- A model lamp's upright on a cobbler's bench, in a carved table scene. It gives no light.
- Bench top: 9 mm of pine, with a 5.1 mm hole, 7.5 deep.
- Hook: 3 mm steel wire whose straight leg comes down on the post's axis and ends 25 mm above the bench. Its crown is 58 mm above the bench.
- Tap: a level steel pin, 1.5 x 12 mm, 15 mm above the bench, reaching in to the axis.
- Hook and tap are soldered in; the lamp is then painted.
- Must stand a duster's brush of 5 N at the top of the hook.
- 12 a year, indoors.

Free-cutting brass turns cleanly at this size and takes soft solder readily, which suits a piece that receives two soldered wires.

The post is 33 mm high, so the hook's leg sits 8 mm deep in a 3.1 mm hole. At the top the post is 4.8 mm across, leaving 0.85 mm of wall round the wire. It swells to 7.2 mm at the tap, which gives the 1.55 mm cross hole more metal, and looks like a lamp's valve. Below that it narrows to 4.8 mm and ends in a 6 mm base.

A 5 mm pin, 7 long, goes into the bench with glue. The 6 mm base forms a small shoulder that sets the height.

5 N at the hook's crown bends the pin at the bench, 58 mm below, with 290 N mm: 24 MPa, far below what brass bears. The narrow neck sees 23 MPa. The pin's hold in the pine is still to be tested. The body stays solid, since nothing flows through it.

CAD program (build123d, mm):

```python
"""Lamp post. Solid: the lamp is a model, and its tap is only a pin."""

import math
from collections import namedtuple
from build123d import *

DOWN = (Align.CENTER, Align.CENTER, Align.MAX)
NX = Vector(-1, 0, 0)
Bore = namedtuple("Bore", "at along d depth sink pointed", defaults=[0, False])  # a drilled hole; sink: the diameter of its countersink; pointed: with the drill's cone


def tan(degrees):
    return math.tan(math.radians(degrees))


def aim(at, along):
    """The place of a screw, nail or pin that enters at a point and runs along a direction."""
    return Location(Plane(origin=at, z_dir=-Vector(along)))


SOLDER = 0.05
LAMP_H = 33
LAMP_DEEP = 7
HOOK_D = 3
HOOK_DEEP = 8


def drill(bores):
    for at, along, d, depth, sink, pointed in bores:
        with Locations(aim(at, along)):
            Cylinder(d / 2, depth, align=DOWN, mode=Mode.SUBTRACT)
            if sink:
                Cone(0, sink / 2, sink / 2, align=DOWN, mode=Mode.SUBTRACT)
            if pointed:
                with Locations((0, 0, -depth)):
                    Cone(0, d / 2, d / 2 / tan(59), align=DOWN, mode=Mode.SUBTRACT)


LAMP_FOOT = 5
LAMP_OUTLINE = [(0, -LAMP_DEEP), (LAMP_FOOT / 2, -LAMP_DEEP), (LAMP_FOOT / 2, 0), (3, 0), (3, 7), (2.4, 9), (3.6, 14), (3.6, 16), (2.6, 20), (2.4, LAMP_H),
                (HOOK_D / 2 + 0.05, LAMP_H), (HOOK_D / 2 + 0.05, LAMP_H - HOOK_DEEP), (0, LAMP_H - HOOK_DEEP)]
LAMP_TAP = (1.5, 12, 15)  # diameter, length and height of its tap
LAMP_HOLES = [Bore((3.6, 0, LAMP_TAP[2]), NX, LAMP_TAP[0] + SOLDER, 4)]
outline = LAMP_OUTLINE
bores = LAMP_HOLES

with BuildPart() as part:
    with BuildSketch(Plane.XZ):
        with BuildLine():
            for a, b in zip(outline, outline[1:] + outline[:1]):
                RadiusArc(a[:2], b[:2], b[2]) if len(b) > 2 else Line(a[:2], b)
        make_face()
    revolve(axis=Axis.Z)
    drill(bores)

result = part.part
```
